This cap closes the nose of a small survey drone and comes off for access to the sensors.

Datum: centre line, at the seam with the body, at wing-chord height.
- The body's skin at the seam is 161 mm wide, 47 above and 30 below datum. Carry it on smoothly, no more than 75 ahead.
- A spigot on the body stands out 3 mm. It is 135 wide and lies 5.3 inside the skin.
- Two body lugs, threaded M3 from below, lie 44 each side and 8.5 ahead. Their undersides are 17 below datum.
- A camera looks down, tilted 17° forward, through a clear pane of 22 x 1 mm centred 28 ahead and 23 below. It needs an 18 mm view.
- A 60 GHz radar looks straight ahead through the cap.
- The sensors move on dampers and reach 41 ahead.

Air load is 4 N at 25 m/s, in rain and sun. We need 60 a year.

The radar decides the material: it must see through the cap, so metal and carbon are out. Powder-printed PA12 with a 0.8 mm skin lets it through and easily carries 4 N. The cap is a 63 mm dome and is printed standing on its flange, so that the layers ring it.

A 0.8 mm flange at the seam has a window that fits round the spigot with 0.3 mm of play. The spigot centres the cap, so the screws only hold it. Two 9 mm posts rise to 0.25 mm below the lugs, so the screws pull them up tight. The heads sit in 6.3 mm recesses under the chin, with 2.25 mm of nylon above them.

The skin is thickened to 2.7 mm round the pane. A 22.2 mm pocket, 1.5 deep, sets the 1 mm pane 0.5 below the chin's curve at its middle, but only about 0.05 below the skin at its sides, where the chin curves away. Grit can reach it there, and a film of glue or the print's usual 0.2 of error can lift those sides proud of the skin, so lay the cap down on its flange, never on its chin. An 18 mm hole behind it leaves a ledge for the glue. The crown has a short, shallow groove.

The model, in FreeCAD:

```python
"""Nose cap. x runs to the drone's left, y aft, z up. The brief's datum lies at (0, -352, 60)."""

import math
import FreeCAD as App
import Part
from FreeCAD import Vector

CHORD_Z = 60
ROOT_X = 232
NOSE_Y = -352
HALF_BODY = [
    (0, -415, 138, -180, 69, 44, 23, 0, 1.6),
    (30, -407, 138, -180, 67, 43, 21, 0, 1.6),
    (55, -388, 136, -178, 61, 41, 14, 0, 1.6),
    (80, -353, 129, -166, 51, 36, 5, 0, 2),
    (100, -306, 119, -146, 43, 30, 1.5, 0, 3.5),
    (120, -261, 111, -122, 35, 23, 0.5, 0, 6),
    (140, -227, 106, -102, 29, 17, 0.5, 0, 7),
    (165, -199, 103, -87, 25, 13, 0.5, 0, 7),
    (200, -171, 103, -78, 22.5, 10.5, 0.5, 0, 7),
    (ROOT_X, -153, 106, -74, 22, 10, 0.5, 0, 7),
]
BODY = [(-row[0], *row[1:]) for row in HALF_BODY[:0:-1]] + HALF_BODY
WASHOUT_PIVOT = 0.7  # share of the chord
SKIN = 0.8
RIB = 0.8
RIM = 5
SLIDE = 0.25
NOSE_SEAM = (0.5, 0.3, 20)  # width, depth and length of the short seam on the nose cap's crown
M3_HOLE = 3.4
HEAD_HOLE = 6.3
NOSE_SCREW = (44, -360.5)
NOSE_LUG_Z = 43
NOSE_WINDOW = 68
CAMERA_Y = -380
PANE_D = 22
PANE_DEPTH = 1.5


def block(x=(-700, 700), y=(-500, 500), z=(-50, 200)):
    return Part.makeBox(x[1] - x[0], y[1] - y[0], z[1] - z[0], Vector(x[0], y[0], z[0]))


def pin(d, start, way):
    """A cylinder from start along the vector way."""
    return Part.makeCylinder(d / 2, way.Length, start, way)


def both(*points):
    """The points, and their twins on the right side."""
    return [(side * x, *rest) for x, *rest in points for side in (1, -1)]


def spline(points, **options):
    curve = Part.BSplineCurve()
    curve.interpolate(points, **options)
    return curve.toShape()


def through(rows, s):
    """The row at station s, on curves that pass through the given rows and never overshoot them."""
    def slope(i, c):
        near = rows[max(i - 1, 0):i + 2]
        rates = [(b[c] - a[c]) / (b[0] - a[0]) for a, b in zip(near, near[1:])]
        return 2 * rates[0] * rates[-1] / (rates[0] + rates[-1]) if rates[0] * rates[-1] > 0 else 0

    k = max(i for i in range(len(rows) - 1) if i == 0 or rows[i][0] <= s)
    a, b = rows[k], rows[k + 1]
    h = b[0] - a[0]
    t = (s - a[0]) / h
    return [(1 + 2 * t) * (1 - t) ** 2 * a[c] + t * (1 - t) ** 2 * h * slope(k, c) + t * t * (3 - 2 * t) * b[c] + t * t * (t - 1) * h * slope(k + 1, c)
            for c in range(1, len(a))]


def ordinate(row, y, side):
    """The aerofoil's upper (1) or lower (-1) side: an ellipse up to the crest, a cubic behind it.
    The underside stays full and then rises, which gives a tailless wing the reflex that trims it"""
    nose, tail, crest, height, depth, edge, washout, _ = row
    peak = height if side > 0 else depth
    if y < crest:
        z = peak * math.sqrt(max(1 - ((crest - y) / (crest - nose)) ** 2, 0))
    else:
        v = (y - crest) / (tail - crest)
        z = peak - (peak - edge) * (1.5 * v ** 2 - 0.5 * v ** 3 if side > 0 else v ** 3)
    return side * z + washout * ((y - nose) / (tail - nose) - WASHOUT_PIVOT)


def skin_z(x, y, side):
    return CHORD_Z + ordinate(through(BODY, x), y, side)


def on_skin(x, y, side):
    """The point on the skin there, and the skin's outward normal."""
    normal = Vector(skin_z(x - 0.5, y, side) - skin_z(x + 0.5, y, side), skin_z(x, y - 0.5, side) - skin_z(x, y + 0.5, side), 1) * side
    return Vector(x, y, skin_z(x, y, side)), normal.normalize()


def section(rows, s, wall=0):
    """The aerofoil at station s, in the YZ plane; with wall, the room inside it."""
    def spot(station, t):
        row = through(rows, station)
        y = row[0] + (row[1] - row[0]) * (1 - math.cos(t * math.pi / 2))
        return Vector(0, y, ordinate(row, y, 1 if t > 0 else -1))

    nose, tail, *_, solid = through(rows, s)
    last = math.acos(solid / (tail - nose)) * 2 / math.pi if wall else 1
    points = []
    for t in (last * k / 16 for k in range(-16, 17)):
        point = spot(s, t)
        if wall:
            along = (spot(s, t + 0.002) - spot(s, t - 0.002)).normalize()
            inward = Vector(0, along.z, -along.y)
            point = point + inward * (wall * math.hypot(1, (spot(s + 0.5, t) - spot(s - 0.5, t)).dot(inward)))
        points.append(point)
    return Part.Wire([spline(points, Parameters=[float(k) for k in range(33)]),
                      Part.LineSegment(points[-1], points[0]).toShape()])


def hull(wall=0):
    sections = [section(BODY, x, wall).translated(Vector(x, 0, CHORD_Z)) for x in range(-238, 239, 14)]
    return Part.makeLoft(sections, True, False, False, 8)


def window(a, b, rim):
    """An upright window between the plan points a and b, which keeps rim from the skin and has round ends."""
    way = (b - a).normalize()
    bulge = [min(0.3 * (skin_z(p.x, p.y, 1) - skin_z(p.x, p.y, -1) - 2 * rim), 6) for p in (a, b)]
    start, end = a + way * bulge[0], b - way * bulge[1]
    plan = [start + (end - start) * (k / 10) for k in range(11)]
    upper, lower = ([Vector(p.x, p.y, skin_z(p.x, p.y, side) - side * rim) for p in plan] for side in (1, -1))
    return Part.Wire([spline(upper),
                      Part.Arc(upper[-1], Vector(b.x, b.y, (upper[-1].z + lower[-1].z) / 2), lower[-1]).toShape(),
                      spline(lower[::-1]),
                      Part.Arc(lower[0], Vector(a.x, a.y, (upper[0].z + lower[0].z) / 2), upper[0]).toShape()])


def posts(points, top, d):
    return [pin(d, Vector(x, y, 0), Vector(0, 0, top)) for x, y in points]


PANE, PANE_NORMAL = on_skin(0, CAMERA_Y, -1)


def nose_seam(wall=0):
    """The short groove on the nose cap's crown; with wall, the bead that backs it."""
    width, depth, length = NOSE_SEAM
    crown = [Vector(0, y, skin_z(0, y, 1) - depth - wall) for y in (NOSE_Y + 1, NOSE_Y - length / 2, NOSE_Y - length - wall)]
    rim = [crown[-1], crown[-1] + Vector(0, 0, 4), crown[0] + Vector(0, 0, 4), crown[0]]
    outline = Part.Wire([Part.Arc(*crown).toShape(), *(Part.LineSegment(a, b).toShape() for a, b in zip(rim, rim[1:]))])
    return Part.Face(outline).extrude(Vector(width + 2 * wall, 0, 0)).translated(Vector(-width / 2 - wall, 0, 0))


room = hull(SKIN).common(block(y=(-500, NOSE_Y - RIB)))
room = room.cut([*posts(both(NOSE_SCREW), NOSE_LUG_Z - SLIDE, 9),
                 pin(PANE_D + 4, PANE + PANE_NORMAL * 2, PANE_NORMAL * -4.7),
                 nose_seam(1)])

cap = hull().common(block(y=(-500, NOSE_Y)))
cap = cap.cut(room)
opening = Part.Face(window(Vector(-NOSE_WINDOW, NOSE_Y, 0), Vector(NOSE_WINDOW, NOSE_Y, 0), RIM))
cap = cap.cut([opening.extrude(Vector(0, -4, 0)).translated(Vector(0, 2, 0)), nose_seam()])
for x, y in both(NOSE_SCREW):  # two screws from below
    seat = Vector(x, y, NOSE_LUG_Z - 2.5)
    cap = cap.cut(pin(HEAD_HOLE, seat, Vector(0, 0, -10)))
    cap = cap.cut(pin(M3_HOLE, seat - Vector(0, 0, 3), Vector(0, 0, 6)))
# the camera's window under the chin
ledge = PANE - PANE_NORMAL * PANE_DEPTH
cap = cap.cut(pin(PANE_D + 0.2, ledge, PANE_NORMAL * 5))
cap = cap.cut(pin(PANE_D - 4, ledge - PANE_NORMAL * 3, PANE_NORMAL * 6))

result = cap.removeSplitter()
Part.show(result)
```
